- A long cover keeps dust and hands out of a robot's linear axis while the carriage passes underneath.
- The axis is 1,205 mm long. Datum: its motor end, its middle, and its mounting face (z = 0).
- Supports at z = 86 with M4 threads: x = 7, 199 and 1,198, each at y = ±21.
- Inside, the carriage's middle is up to 100 wide and reaches z = 82. Its arms leave on both sides below z = 70 and need 2 mm of air.
- Outside, a plate moves past at z = 95. Its spacers leave a space 141 wide, up to z = 88 at y = ±60.
- No screw head may stand out into that space.
- It lies on edge, carries its own weight and is wiped by hand.
- 100 a year; comes off for greasing.

The same section serves over the whole 1,205 mm, and its wall must be thicker under the screws than elsewhere. An extrusion gives both, where bent sheet would need added strips. The material is 6063-T6, anodised.

The cover is 136 mm wide with a 2.5 mm wall. Its top is crowned with a 290 mm radius, from z = 92 in the middle to about 86 at y = ±60, so it keeps clear of the passing spacers. The sides end at z = 72, 2 mm above the carriage's arms.

Two inner ribs, 12 mm wide, stand on the supports at z = 86, 4 mm above the carriage. They make room for counterbores that leave 3 mm under the M4 button heads, which then end about level with the surface.

Six screws hold it. Between x = 199 and 1,198 the cover spans freely, because the carriage needs that length. Two shallow V-grooves run along the top.

The part in build123d (millimetres):

```python
"""Y top cover."""

import itertools
from types import SimpleNamespace as Sizes
from build123d import *

def pair(half, middle=0):
    return [middle - half, middle + half]


def row(first, pitch, count):
    return [first + k * pitch for k in range(count)]


PX = (1, 0, 0)
NX = (-1, 0, 0)
PY = (0, 1, 0)
NY = (0, -1, 0)
PZ = (0, 0, 1)
CLEAR = {3: 3.4, 4: 4.5, 5: 5.5, 6: 6.6, 8: 9}  # ISO 273 medium
COUNTERBORE = {3: 6, 4: 8, 5: 10, 6: 11, 8: 14}
TABLE = Sizes(width=1780, depth=1615, height=920, top=12, opening=(-430, 330, 150, 1110))
RISER = Sizes(height=100, flange=(160, 124), thick=8, tube=(120, 80), wall=4, corner=8, bolts=(134, 100), hole=10, drain=20, y=row(228, 395, 4))
GUIDE_20 = Sizes(name="20", width=20, height=17.5, waist=14.6, pitch=60, screw=5, hole=6, head=9.5, sink=8.5, top=30, gap=4.6,
                 block=44, long=77.5, steel=50.5, holes=(36, 32), deep=6, kn=17.8, rail_grams=2.21, block_grams=300)
GUIDE_15 = Sizes(name="15", width=15, height=15, waist=11, pitch=60, screw=4, hole=4.5, head=7.5, sink=5.3, top=28, gap=4.3,
                 block=34, long=61.4, steel=39.4, holes=(26, 26), deep=5, kn=11.4, rail_grams=1.45, block_grams=180)
SCREW_25 = Sizes(d=25, lead=50, nut=47, nut_long=57, flange=74, flange_thick=12, flats=56, circle=60, angle=30, bolt=6, end=17, end_long=24,
                 lock=(32, 14), groove=(19, 1.2), nut_grams=658)
SCREW_20 = Sizes(d=20, lead=40, nut=39, nut_long=50, flange=62, flange_thick=10, flats=46, circle=50, angle=30, bolt=5, end=12, end_long=18,
                 lock=(25, 11), groove=(14.3, 1), nut_grams=382)
BEARING_20 = Sizes(pair="7004", single="6004", bore=20, ring=27, outside=42, width=12, lip=36)
BEARING_15 = Sizes(pair="7002", single="6002", bore=15, ring=20.4, outside=32, width=9, lip=28)
MOTOR_800 = Sizes(watts=800, amps=5, torque=2.5, side=80, long=120, flange=8, pilot=70, circle=90, bolt=5, shaft=19, shaft_long=35, grams=2550, brake="")
MOTOR_400 = Sizes(watts=400, amps=2.8, torque=1.3, side=60, long=100, flange=7, pilot=50, circle=70, bolt=4, shaft=14, shaft_long=30, grams=1230, brake="")
PROUD = 0.3  # the fixed bearings stand so far out of their seat, so that the retainer bears on them alone
ENCODER_LONG = 24
BUFFER = Sizes(seat=6, squeeze=0.8)  # the urethane rings round the X and Y screws
SENSOR = Sizes(long=24, side=8, hole=-3, seat=4, eye=7, gap=1, trip=1)  # it trips so far past the end of the stroke
X = Sizes(
    name="X", frame=Plane((-595, TABLE.depth, TABLE.height + RISER.height), x_dir=NY, z_dir=PZ), on="base", moves="beam",
    length=1590, half=100, height=115, crown=360, cover=83, seam=25, shoulder=70, lip=86, skirt=84, cap=20, band=60, plate=(100, 42), socket=40,
    stroke=1000, carriage=250, wing=100, wing_holes=93, wing_x=row(-99, 66, 4), wing_screw=6, deck=117, at=675, cover_holes=28, cover_post=158,
    mount_y=RISER.bolts[0] / 2, mount_x=[TABLE.depth - y - d for y in RISER.y for d in pair(RISER.bolts[1] / 2)],
    guide=GUIDE_20, screw=SCREW_25, bearing=BEARING_20, motor=MOTOR_800,
    floor=14, duct_mouth=16, channel=45, seat=36, ridge=83, rails=62, rail_long=1360, rail_screw=20, blocks=80, axis=56, arch=(39, 88), back=(62, 102),
    motor_at=150, mount=16, mount_foot=56, coupling=44, hub=17, bearing_at=236, housing=44, floating=44, boss=33, foot=14, foot_screw=25, bolt=6, bolts=38.5,
    wing_pin=55, retainer=20, buffer=(48, 28, 46), overtravel=46, bracket=(56, 76), bracket_holes=([26, 46], 31))
Y = Sizes(
    name="Y", frame=Plane((-678, 1055, 1262), x_dir=PX, z_dir=NY), on="beam", moves="head",
    length=1205, half=80, height=92, crown=290, cover=68, seam=22, shoulder=60, lip=70, skirt=72, cap=17, band=48, plate=(80, 32), socket=38,
    stroke=800, carriage=140, wing=93, wing_holes=86, wing_screw=5, deck=95, at=625, cover_holes=21, cover_post=199,
    wing_x=pair(63) + pair(48),  # the inner screws stand clear of the tool plate, for a straight driver
    mount_y=50, mount_x=[38, *row(98, 100, 5), 678], spare_x=row(878, 100, 4), clamp_x=875,
    dowels_x=[68, 638],
    guide=GUIDE_15, screw=SCREW_20, bearing=BEARING_15, motor=MOTOR_400,
    floor=12, duct_mouth=8, channel=36, seat=29, ridge=64, rails=50, rail_long=995, rail_screw=16, blocks=38, axis=45, arch=(31, 70), back=(50, 82),
    motor_at=120, mount=16, mount_foot=46, coupling=32, hub=13, bearing_at=192, housing=36, floating=28, boss=26, foot=10, foot_screw=20, bolt=5, bolts=30.5,
    wing_pin=40, retainer=16, buffer=(40, 23, 28), overtravel=22, bracket=(48, 60), bracket_holes=([23, 40], 25))
MODULE = Sizes(strip=26, relief=1, sole=12, wall=6, rim=7, kerb=3, duct=(16, 6), duct_lip=2, skin=2.5, port=6, gap=2, end_screw=7, lug=(14, 12, 10), dowels=20, sensors=24,
               corner=7, post=14, nose=14, label=(60, 14), cap_grip=12, cover_grip=3, arch_grip=6, plate=1)  # grip: the thickness under a screw's head
for m in (X, Y):
    m.pad = m.height - 6  # underside of the cover's screw ribs
    m.block_top = m.seat + m.guide.top
    m.wing_z = (m.shoulder + MODULE.gap, m.skirt - MODULE.gap)
    m.reach = m.buffer[2] - BUFFER.seat + m.overtravel + m.bracket[0] / 2  # from a housing to the carriage's middle at the end of the stroke
    m.first = m.bearing_at + m.housing + m.reach + m.screw.flange_thick
    m.middle = m.first + m.stroke / 2
    m.floating_at = m.first + m.stroke + m.reach
    m.thread = (m.bearing_at - PROUD + 2 * m.bearing.width, m.floating_at + m.floating - m.bearing.width - 4)
    m.journal_at = m.bearing_at - m.screw.lock[1] - 2
    m.coupling_x = (m.motor_at + m.mount + 2, m.journal_at - 2)
    m.pin_seat = m.wing_z[0] + m.wing_pin - m.deck + 1
    m.housing_top = m.arch[1] - MODULE.gap  # the carriage runs on over both housings
    m.nose_top = m.pad - MODULE.lug[2] - 1  # and its ends under the lugs of the cap
    m.feet = [(m.motor_at + m.mount, m.motor_at + m.mount_foot), (m.bearing_at, m.bearing_at + m.housing), (m.floating_at, m.floating_at + m.floating)]
    m.earth = Plane((m.motor_at - m.motor.long + ENCODER_LONG / 2, 9 - m.channel, m.floor), x_dir=NX, z_dir=PZ).location
    m.bracket_low = m.floor + SENSOR.side + SENSOR.gap
    m.ports = [MODULE.relief + MODULE.port, m.shoulder - MODULE.port]
    m.cover_x = [MODULE.end_screw, m.cover_post, m.length - MODULE.end_screw]
    m.sensor_x = pair((m.stroke + m.bracket[0]) / 2 + SENSOR.trip, m.middle - SENSOR.eye)


def spots(way, x, y, z):
    """A place at each combination of x, y and z, with its own z along way."""
    points = itertools.product(*(v if isinstance(v, (list, tuple)) else [v] for v in (x, y, z)))
    return [Plane(p, x_dir=PY if way[0] else PX, z_dir=way).location for p in points]


def outline(*corners):
    """A sketch through corners (x, y), or (x, y, radius) where they are rounded."""
    with BuildSketch() as sketch:
        Polygon(*[c[:2] for c in corners], align=None)
        for radius in sorted({c[2] for c in corners if len(c) > 2}):
            wanted = [Vector(c[:2]) for c in corners if c[2:] == (radius,)]
            fillet([v for v in sketch.vertices() if any((Vector(v) - w).length < 1e-5 for w in wanted)], radius)
    return sketch.sketch


def rectangle(xs, ys, radius=0):
    return outline(*[(x, y, radius) if radius else (x, y) for x, y in ((xs[0], ys[0]), (xs[1], ys[0]), (xs[1], ys[1]), (xs[0], ys[1]))])


def along_x(sketch, start, end, mode=Mode.ADD):
    extrude(Plane.YZ.offset(start) * sketch, amount=end - start, dir=PX, mode=mode)


def boss(places, d, height, mode=Mode.ADD):
    with Locations(*places):
        Cylinder(d / 2, height, align=(Align.CENTER, Align.CENTER, Align.MIN), mode=mode)


def drill(places, d, depth):
    with Locations(*places):
        Cylinder(d / 2, depth, align=(Align.CENTER, Align.CENTER, Align.MAX), mode=Mode.SUBTRACT)


def counterbore(places, d, grip, above):
    """For a socket screw whose head bears at each place."""
    drill(places, CLEAR[d], grip)
    boss(places, COUNTERBORE[d], above, Mode.SUBTRACT)


def crowned(m, low, grow=0):
    """The outline of the top cover, filled down to low and grown all round."""
    with BuildSketch() as crown:
        with Locations((0, m.height - m.crown)):
            Circle(m.crown + grow)
        add(rectangle(pair(m.cover + grow), (low, 2 * m.height)), mode=Mode.INTERSECT)
        fillet(crown.vertices().group_by(Axis.Y)[-1], MODULE.corner + grow)
    return crown.sketch


def cover_section(m):
    with BuildSketch() as section:
        add(crowned(m, m.skirt))
        add(crowned(m, m.skirt - 1, -MODULE.skin), mode=Mode.SUBTRACT)
        for y in pair(m.cover_holes):  # ribs under the screws
            add(rectangle(pair(6, y), (m.pad, m.height - 2.3)))
        line = m.height - m.band**2 / (2 * m.crown)
        for y in pair(m.band):
            add(outline((y - 1.5, line + 1), (y, line - 0.5), (y + 1.5, line + 1)), mode=Mode.SUBTRACT)
    return section.sketch


m = Y

with BuildPart() as cover:
    along_x(cover_section(m), 0, m.length)
    counterbore(spots(PZ, m.cover_x, pair(m.cover_holes), m.pad + MODULE.cover_grip), 4, MODULE.cover_grip, 4)

result = cover.part
```
